A fan must feed a flat filter, 780 x 440 mm with a 15 mm rim, through a pressure chamber clamped on top of it. The datum is the filter's centre at the height where six M4 pillars stop the clamp: 0 and ±270 mm across, ±225 mm front to back. A soft gasket 10 mm wide, squeezed from 5 to 3.5 mm, seals on the rim below. An intake tray 300 mm square sits 83 mm up, 2.5 mm behind centre, spot-welded to the chamber's top; its inlet ring, 196 mm across, hangs into the chamber. The fan hangs inside from four M4 mounts, ±137 and ±28 mm from the tray's centre. Two 6 mm leads and one 3 mm lead enter from the rear, 24 mm up, at 75, 110 and 40 mm to the right. Pressure reaches 300 Pa; 1,000 a year.

Pressure lifts the chamber with 300 Pa x 0.3075 m² = 92 N, about 15 N per pillar. The gasket pushes harder: soft foam squeezed by 30% presses with some 20 kPa, which over 2.38 m x 10 mm is about 480 N, or 80 N per pillar. The top also carries the fan, so the sheet is 1.5 mm DC01, laser-cut, folded and, once the tray is welded on, powder-coated.

It is a cap 750 x 410 x 83 mm, the size of the open filter face, so only its wall thickness overlaps the media. Its edge turns outward to a flat flange 780 x 440 mm, which covers the rim and presses the gasket. The pillars stand outside that outline, so six 24 mm ears reach out to them with 4.5 mm holes. Each ear holds about 95 N, 20 mm from the wall; spread over some 50 mm of flange, that bends the sheet to about 100 MPa, below DC01's lowest yield of 140 MPa.

A 250 mm mouth in the top clears the inlet ring; the tray covers it. The rear wall has two 10 mm holes and one of 7 mm for sealing grommets. The folded corners have seams and bend reliefs, which need sealant before use.

CAD program (CadQuery, mm):

```python
"""Plenum. A cap on the filter.

Drawn upside down: z = 0 is the top's outer face, 83 mm above the datum; z runs down, and -y is the rear.
"""

import cadquery as cq

DEPTH = 580
HEIGHT = 681
SHEET = 1.2
THIN = 1
SEAM = 0.2  # at box corners
CLEAR = {2.2: 2.6, 3: 3.4, 4: 4.5, 5: 5.5}
BACK = DEPTH / 2
HOOD_H, HOOD_D = 172, 505
HOOD_Z = HEIGHT - HOOD_H
HOOD_Y = BACK - HOOD_D / 2
CEILING = HOOD_Z + SHEET
FILTER, FILTER_RIM, FILTER_Y = (780, 440, 48), 15, 35
MEDIA = [size - 2 * FILTER_RIM for size in FILTER[:2]]
PILLAR_H = 55
PILLAR_X = (-270, 0, 270)
PILLAR_PITCH = 450
EAR_W = 24
DIFFUSER = (FILTER[0], PILLAR_PITCH + 12)
SEAT_Z = CEILING + THIN
FLANGE_Z = SEAT_Z + PILLAR_H
PLENUM_H = 83
PLENUM_T = 1.5
PLENUM_MOUTH = 250
TRAY_Z = FLANGE_Z + PLENUM_H
BRACKET_PITCH = (274, 56)
GROMMET_D = 10  # hole for the grommet of a 6 mm lead
THIN_GROMMET_D = 7
FAN_LEADS, FAN_LEAD_Z = (110, 75, 40), 590  # x of supply, speed and earth

PILLARS = [(x, s * PILLAR_PITCH / 2) for s in (-1, 1) for x in PILLAR_X]


def folded(reach, height, lip, t, half):
    """Sheet bent at right angles: floor, wall at -y and outward lip, from -half to half along x."""
    knee = 2 * t
    return (
        cq.Workplane("YZ")
        .moveTo(2 * knee - reach, 0)
        .lineTo(knee - reach, 0)
        .tangentArcPoint((-reach, knee), relative=False)
        .lineTo(-reach, height - knee)
        .tangentArcPoint((-reach - t, height - t), relative=False)
        .lineTo(-reach - lip, height - t)
        .lineTo(-reach - lip, height)
        .lineTo(-reach - t, height)
        .tangentArcPoint((t - reach, height - knee), relative=False)
        .lineTo(t - reach, knee)
        .tangentArcPoint((knee - reach, t), relative=False)
        .lineTo(2 * knee - reach, t)
        .close()
        .extrude(half, both=True)
    )


def pan(length, width, height, lip, t):
    """Folded tray, with outward lips on its four walls."""
    knee = 2 * t
    tray = cq.Workplane().box(length - 2 * knee, width - 2 * knee, t, centered=(True, True, False))
    for side in range(4):
        between = side % 2  # these walls leave room for the ends of the others
        half, reach = (width / 2, length / 2) if between else (length / 2, width / 2)
        wall = half - between * (t + SEAM)
        part = folded(reach, height, lip, t, half - knee).union(
            cq.Workplane(origin=(0, t / 2 - reach, knee)).box(
                2 * wall, t, height - 2 * knee, centered=(True, True, False)
            )
        )
        tray = tray.union(part.rotate((0, 0, 0), (0, 0, 1), 90 * side))
    return tray


rim = FILTER_RIM - PLENUM_T
plenum = pan(*MEDIA, PLENUM_H, FILTER_RIM, PLENUM_T)

# the flanges meet at the corners, and have an ear at each pillar
flange = cq.Workplane(origin=(0, 0, PLENUM_H - PLENUM_T))
long_flanges = flange.rarray(1, FILTER[1] - rim, 1, 2).rect(FILTER[0], rim).extrude(PLENUM_T)
short_flanges = (
    flange.rarray(FILTER[0] - rim, 1, 2, 1)
    .rect(rim, FILTER[1] - 2 * (rim + SEAM))
    .extrude(PLENUM_T)
)
ears = (
    flange.pushPoints([(x, s * (DIFFUSER[1] - EAR_W) / 2) for x in PILLAR_X for s in (-1, 1)])
    .rect(EAR_W, EAR_W)
    .extrude(PLENUM_T)
    .edges("|Z")
    .fillet(3)
)
plenum = plenum.union(long_flanges).union(short_flanges).union(ears)

# mouth and holes for the fan mounts' studs in the floor, holes for the clamp screws in the ears
floor = cq.Workplane(origin=(0, FILTER_Y - HOOD_Y, -1))
mouth = floor.circle(PLENUM_MOUTH / 2).extrude(PLENUM_T + 2)
mounts = floor.rarray(*BRACKET_PITCH, 2, 2).circle(CLEAR[4] / 2).extrude(PLENUM_T + 2)
clamps = (
    cq.Workplane(origin=(0, 0, PLENUM_H - PLENUM_T - 1))
    .pushPoints(PILLARS)
    .circle(CLEAR[4] / 2)
    .extrude(PLENUM_T + 2)
)
plenum = plenum.cut(mouth).cut(mounts).cut(clamps)

# grommets of the fan's leads
back = cq.Workplane("XZ", origin=(0, (PLENUM_T - MEDIA[1]) / 2, TRAY_Z - FAN_LEAD_Z))
grommets = back.pushPoints([(x, 0) for x in FAN_LEADS[:2]]).circle(GROMMET_D / 2).extrude(12, both=True)
thin_grommet = back.center(FAN_LEADS[2], 0).circle(THIN_GROMMET_D / 2).extrude(12, both=True)
plenum = plenum.cut(grommets).cut(thin_grommet)

result = plenum
```
